The control cabinet on our mobile robot needs its front wall. It faces the arm, carries the operator's controls and lets two cables in. We make ten robots a year.

Positions are from the cabinet's centre line, x, and the deck, z. The cabinet is 612 mm wide. The lid's underside is at z = 309. At each front corner a 15 mm square bar, centred at x = ±295.5, has M4 threads at z = 23, 154 and 284. The side walls end behind this wall.

Two key switches go at (150, 255) and (200, 255) and a warning lamp at (−200, 265). All three have M22 bodies with 30 mm collars, and reach 42 mm back from the wall's outer face. The arm's pedestal stands 101 mm in front of that face. The cables enter through M16 glands with 12 mm of thread at (−150, 62) and (−150, 88).

A hand turning a key may push with 20 N. The wall must come off for service without lifting the lid, and it is wiped.

The corner bars already make a frame, so the wall can stay flat: one laser-cut sheet, with no folds and no tooling for ten a year. 5052-H32 takes powder coat well and is light.

The thickness is 3.04 mm. A 150 mm strip of it, held at the bars, gives at most about 2 mm when a key is pushed with 20 N. It also leaves enough of the glands' 12 mm thread for a 3 mm nut inside.

The sheet is the cabinet's full 612 mm wide and covers the side walls' ends. It stops 0.3 mm short of deck and lid, so it slips out forward once its six screws are undone. The switches and the lamp need 42 mm of travel to come clear of the lid, and there are 101 mm before the pedestal. The screw holes are 4.5 mm, which takes up small errors in the bars. The M22 bodies get 22.3 mm holes; at 50 mm apart the two keys leave 20 mm between their collars. The glands get 16.3 mm holes. Edges are broken by 0.3 mm after cutting, so that the black coat holds on them; the program draws them sharp, so the order must ask for it.

CAD program (CadQuery, mm):

```python
"""Front wall, drawn flat as seen from inside the cabinet: x is the brief's x, y is the height above the floor, with the deck at 470, and the outer face is z = 0."""

import cadquery as cq

PANEL = 3.04
CLEARANCE = {2: 2.4, 2.5: 2.9, 3: 3.4, 4: 4.5, 5: 5.5, 6: 6.6, 8: 9}
DECK_TOP = 470
GLAND_HOLE = 16.3
CAB_X = 306
CAB_H = 312
BAR = 15
CAB_TOP = DECK_TOP + CAB_H
LID_Z = CAB_TOP - PANEL
BAR_X = CAB_X - PANEL - BAR / 2
END_SCREWS_Z = (493, 624, 754)
D22 = 22.3
FRONT_HOLES = [(-150, 532), (-150, 558)]
CONTROLS = {"Brake release key": [(150, 725)], "UV key": [(200, 725)], "Warning lamp": [(-200, 735)]}  # in the front wall

WALL_Z = (DECK_TOP + 0.3, LID_Z - 0.3)
END_SCREWS = [(x, z) for x in (-BAR_X, BAR_X) for z in END_SCREWS_Z]

result = (
    cq.Workplane("XY", origin=(-CAB_X, WALL_Z[0], 0))
    .box(2 * CAB_X, WALL_Z[1] - WALL_Z[0], PANEL, centered=False)
    .edges("|Z")
    .fillet(1)
    .faces(">Z")
    .workplane(origin=(0, 0, PANEL))
    .pushPoints(END_SCREWS)
    .hole(CLEARANCE[4])
    .pushPoints(FRONT_HOLES)
    .hole(GLAND_HOLE)
    .pushPoints([at for places in CONTROLS.values() for at in places])
    .hole(D22)
)
```
